Behind each corner of a rail cart's skirt a plate must take the blow of a buffer; a cart has four, so 160 a year. Heights count from the rail, u from the wheel's centre line outward. The buffer, 100 in diameter with an M16 stud 25 long, is at u = 15, height 212, and may push with 72 kN. The plate is held by the deck's underside at 638 and by two upright cheeks, 20 thick, with inner faces at u = -80 and 80. A 4 mm skirt lies in front. A scanner at u = -45, height 347, has two M5 screws 28 above its middle, 24 to either side, and a lead in a grommet for a 20 hole. An M10 skirt screw comes at u = -45, height 578.

The buffer's 72 kN has to reach two cheeks 160 apart. With a 100 mm patch the moment is 72/8 x (320 - 100) = 1.98 kN m. I count on a strip 190 high, from the plate's lower edge to 128 above the buffer's middle. At 20 thick, with the stud's hole taken out, it sees about 170 MPa in S355, without help from the welded edges.

The plate is 200 wide, flush with the cheeks' outsides, and hangs from the deck down to 150, which is 12 below the buffer. Twenty millimetres also gives the M16 stud a full thread behind the skirt.

It is laser cut with the 20 hole for the scanner's lead. The M16, M10 and two M5 threads are drilled and tapped after welding, through the holes of the skirt clamped in front, so welding distortion cannot put them out of line.

CAD program (CadQuery, mm):

```python
"""Buffer plate."""

import cadquery as cq

DECK_TOP = 650
DECK_T = 12
UNDER = DECK_TOP - DECK_T
SCREW_HIGH = 578
BUFFER_X = 1650
BUFFER_Z = 212
SCANNER_X = 1590
SCANNER_Z = 347
SCANNER_SCREWS, SCANNER_LEAD = ((-24, 28), (24, 28)), 20
RAIL_X = 1650  # rails of 43 kg/m, head 70 wide
WHEEL_X = RAIL_X - 15
BUFFER_PLATE_W = 200
BUFFER_PLATE_T = 20
BUFFER_PLATE_LOW = 150
BUFFER_PLATE_TAPS = [(BUFFER_X - WHEEL_X, BUFFER_Z, 16), (SCANNER_X - WHEEL_X, SCREW_HIGH, 10),
                     *[(SCANNER_X - WHEEL_X + u, SCANNER_Z + up, 5) for u, up in SCANNER_SCREWS]]

plate = (
    cq.Workplane("XY")
    .box(BUFFER_PLATE_W, UNDER - BUFFER_PLATE_LOW, BUFFER_PLATE_T, centered=(True, False, True))
    .translate((0, BUFFER_PLATE_LOW, 0))
    .faces(">Z").workplane(origin=(0, 0, 0))
    .pushPoints([(SCANNER_X - WHEEL_X, SCANNER_Z)])
    .hole(SCANNER_LEAD)
)
for u, height, thread in BUFFER_PLATE_TAPS:
    plate = (
        plate.faces(">Z").workplane(origin=(0, 0, 0))
        .pushPoints([(u, height)])
        .hole(thread)
    )

result = plate
```
